The travelling carriage of a welding robot needs a main member that joins its guide blocks, drive and superstructure.

Datum: the robot's vertical axis, x across the track, y along it, z = 0 on the guide blocks' tops.

1. Eight guide blocks at x = −115 and 655, y = −505, −250, 410 and 745, each with four M10 on 82 × 62 mm.
2. Track gearbox at (13, 570): its 110 mm body reaches down into the part, its 90 mm pinion right through, and both shift ±2 mm in x. Its slotted mounting plate takes four M10 on 150 × 160 mm.
3. End buffers strike at y = −565 and 805, x = −107 and 647, z = 12, with 21 kN each on a flat face 31 mm across.
4. A cable bundle rises near (400, 250), clamped by M8 screws at x = 282 and 556.
5. Energy chain pulls at (500, 500), two M8 36 mm apart; M12 sensor at (580, −380).
6. A steel superstructure is welded on top. The robot tilts it with up to 3 kN m.
7. 200 a year.

Eight blocks have to lie in one plane under a frame that is welded on top, so flatness must come after welding. I use 25.4 mm S235 plate, plasma-cut to 900 × 1,370 mm. The finished weldment is turned over, and the eight pads, 1 mm deep, are milled from below together with the holes.

The thickness also suits the buffers. They strike the plate's end edges almost at mid-thickness, and 21 kN on the covered part of a 31 mm face is about 31 MPa.

The gearbox hole is 116 mm: the 110 mm body, 2 mm of shift each way and 1 mm to spare all round. Its mounting screws bite into threads in the plate.

Three windows with 40 mm corners take out about 57 kg that the drive would otherwise have to accelerate. The cables rise through one of them, and their clamp bridges it.

CAD program (CadQuery, mm):

```python
"""Carriage plate. Here z = 0 is the floor, 220 mm below the guide blocks' tops."""

import cadquery as cq


def grid(us, vs):
    return tuple((u, v) for u in us for v in vs)


CLEAR = {3: 3.4, 4: 4.5, 5: 5.5, 6: 6.6, 8: 9, 10: 11, 12: 13.5, 16: 17.5}  # ISO 273 medium
PLATE_1 = 25.4
MOTOR_L_PILOT = 110
TRACK_X = 270
TIE = (1140, 100, 20)
TIE_Z = 35
BEAM = (160, 100, 6)
BEAM_Z = TIE_Z + TIE[2]
STRIP, STRIP_Z, SEAT_DEPTH = (136, 20), BEAM_Z + BEAM[1], 3
RAIL_X = 385
RAIL_Z = STRIP_Z + STRIP[1] - SEAT_DEPTH
RAILS = (TRACK_X - RAIL_X, TRACK_X + RAIL_X)
BLOCKS, BLOCK_HEIGHT, BLOCK_BOLTS = grid(RAILS, (-505, -250, 410, 745)), 48, grid((-41, 41), (-31, 31))
PINION_MODULE, PINION_TEETH, RACK_SIDE, RACK_BACK = 3, 28, 29, 325
TRACK_DRIVE_AT = (TRACK_X - RACK_BACK + RACK_SIDE + PINION_MODULE * (PINION_TEETH / 2 - 1), 570)
LIMIT_AT = (580, -380)
LIMIT_THREAD = (12, 1)
CHAIN_RADIUS = 200
CHAIN_BEND = (300, 630)
CHAIN_END_AT = (CHAIN_BEND[0] + CHAIN_RADIUS, 500)
DRIVER_BOLTS = grid((0,), (-18, 18))
CARRIAGE = (-180, 720, -565, 805)
PAD_Z = RAIL_Z + BLOCK_HEIGHT
DECK_Z = PAD_Z - 1 + PLATE_1
CARRIAGE_WINDOWS = ((-110, 200, -150, 310), (300, 545, -150, 310), (40, 230, -500, -310))
CABLE_BAR_Y = 250
CABLE_BAR_BOLTS = grid((282, 556), (CABLE_BAR_Y,))
BLOCK_PADS = tuple((x - 56, x + 56, y - 48, y + 48) for x, y in BLOCKS)
DRIVE_BOLTS = grid((-75, 75), (-80, 80))
DRIVE_SHIFT = 2


def spots(places, centre):
    return [(u + centre[0], v + centre[1]) for u, v in places]


def block(x0, x1, y0, y1, z0, z1, r):
    return (
        cq.Workplane("XY")
        .box(x1 - x0, y1 - y0, z1 - z0, centered=False)
        .edges("|Z")
        .fillet(r)
        .translate((x0, y0, z0))
    )


plate = block(*CARRIAGE, DECK_Z - PLATE_1, DECK_Z, 20)
for window in CARRIAGE_WINDOWS:
    plate = plate.cut(block(*window, DECK_Z - PLATE_1, DECK_Z, 40))
for pad in BLOCK_PADS:
    plate = plate.cut(block(*pad, PAD_Z - 1, PAD_Z, 8))

plate = plate.copyWorkplane(cq.Workplane("XY", origin=(0, 0, DECK_Z)))
for centre in BLOCKS:
    plate = plate.pushPoints(spots(BLOCK_BOLTS, centre)).hole(CLEAR[10])
plate = (
    plate
    .pushPoints([TRACK_DRIVE_AT]).hole(MOTOR_L_PILOT + 2 * DRIVE_SHIFT + 2)
    .pushPoints(spots(DRIVE_BOLTS, TRACK_DRIVE_AT)).hole(10)
    .pushPoints(CABLE_BAR_BOLTS).hole(8)
    .pushPoints(spots(DRIVER_BOLTS, CHAIN_END_AT)).hole(CLEAR[8])
    .pushPoints([LIMIT_AT]).hole(LIMIT_THREAD[0])
)

result = plate
```
